The column stands on a steered pulley in a robot's wheel module, turns with it, and tells a magnetic encoder above which way the wheel points.

Datum: the pulley's seat face. The column stands in a 3 mm deep socket below it, 15 mm round with a flat 5.5 mm from the axis and its corners there rounded to 1.7 mm, and a 1/4-20 screw pulls it down from below, reaching 14.2 mm into it. A double gear runs round the column on two 15 × 24 × 5 bearings, at 0 to 5 and 21.8 to 26.8 mm height; it must not climb more than 0.25 mm. A third such bearing, in a fixed plate, starts at 36.4 mm. The inner rings' shoulders are 17.9 mm across. The gear pushes sideways with up to 340 N at the upper of its bearings.

A magnet 6.35 mm across and 12.7 mm long is glued in, its top at 43.1 mm. 1,000 a year, in grease.

A steel column would draw off the magnet's field, so this one is aluminium. 7075 also holds the 1/4-20 thread well. Strength is no issue: 340 N between the foot and the top bearing gives 340 × 24.3 × 14.6 / 38.9 = 3.1 N m, about 9 MPa in the 15 mm section.

It is turned to 14.99 mm over its length, so that all three bearings slide on. One collar, 17.8 mm across, stands between the second and third bearings. Its lower face is at 27.05 mm, which leaves the gear its 0.25 mm, and it touches inner rings only.

The foot has one milled flat, 3.3 mm high, with rounded corners. It fixes the magnet's angle to the wheel, also after the column has been out for service.

The thread is bored 16.5 mm deep from below and the magnet's hole, 6.4 mm wide, 12.7 mm deep from above. Solid metal stays between them.

CAD program (CadQuery, mm):

```python
"""Centre column. z = 0 is the foot's underside, 3 mm below the pulley's seat face; heights named _Z or _TOP count from the floor."""

import cadquery as cq

INCH = 25.4
BREAK = 0.4  # lead-in on seats and shaft ends
END_PLAY = 0.25  # between the collar and the bearing on either side of it


def sliding(bearing):
    """The radius of a shaft that floats in a bearing, g6."""
    return bearing[0] / 2 - 0.005


QUARTER = (6.35, 1.27)
B6802 = (15, 24, 5, 17.9, 21.8)
TUBE_H = 2 * INCH
PLATE_T = INCH / 4
ARM_T = 4.76
TUBE_Z = 1.75 * INCH
MAIN_TOP = TUBE_Z + TUBE_H + ARM_T
PLATE_GAP = 1.875 * INCH
DECK_Z = MAIN_TOP + PLATE_GAP  # underside of the fixed plate
DECK_TOP = DECK_Z + PLATE_T
MAGNET_D, MAGNET_L = INCH / 4, INCH / 2
COLUMN_SEAT_Z = 111.2
COLUMN_FOOT = 3
COLUMN_FLAT = 5.5
COLLAR_D = 17.8
COLLAR_Z = 138
COLUMN_TOP = DECK_TOP + 0.3


def column_foot(height):
    """Round with one flat, so that the magnet keeps its angle to the wheel."""
    beyond_flat = (
        cq.Workplane("XY")
        .center(-COLUMN_FLAT - B6802[0] / 2, 0)
        .rect(B6802[0], 2 * B6802[0])
        .extrude(height)
    )
    return (
        cq.Workplane("XY")
        .circle(sliding(B6802))
        .extrude(height)
        .cut(beyond_flat)
        .edges("|Z")
        .edges("<X")
        .fillet(1.7)
    )


COLUMN_Z = COLUMN_SEAT_Z - COLUMN_FOOT
COLUMN_L, COLUMN_THREAD_L, COLUMN_FLAT_L = COLUMN_TOP - COLUMN_Z, 16.5, COLUMN_FOOT + 0.3
COLLAR = (COLLAR_Z + END_PLAY - COLUMN_Z, DECK_Z - END_PLAY - COLUMN_Z)

collar = (
    cq.Workplane("XY", origin=(0, 0, COLLAR[0]))
    .circle(COLLAR_D / 2)
    .extrude(COLLAR[1] - COLLAR[0])
    .edges("%CIRCLE")
    .chamfer(0.2)
)
around_foot = cq.Workplane("XY").circle(COLLAR_D).extrude(COLUMN_FLAT_L).cut(column_foot(COLUMN_FLAT_L))

column = (
    cq.Workplane("XY")
    .circle(sliding(B6802))
    .extrude(COLUMN_L)
    .edges("%CIRCLE")
    .chamfer(BREAK)
    .union(collar)
    .cut(around_foot)
)
column = column.cut(cq.Workplane("XY").circle(QUARTER[0] / 2).extrude(COLUMN_THREAD_L))
column = column.cut(
    cq.Workplane("XY", origin=(0, 0, COLUMN_L - MAGNET_L)).circle((MAGNET_D + 0.05) / 2).extrude(MAGNET_L)
)

result = column
```
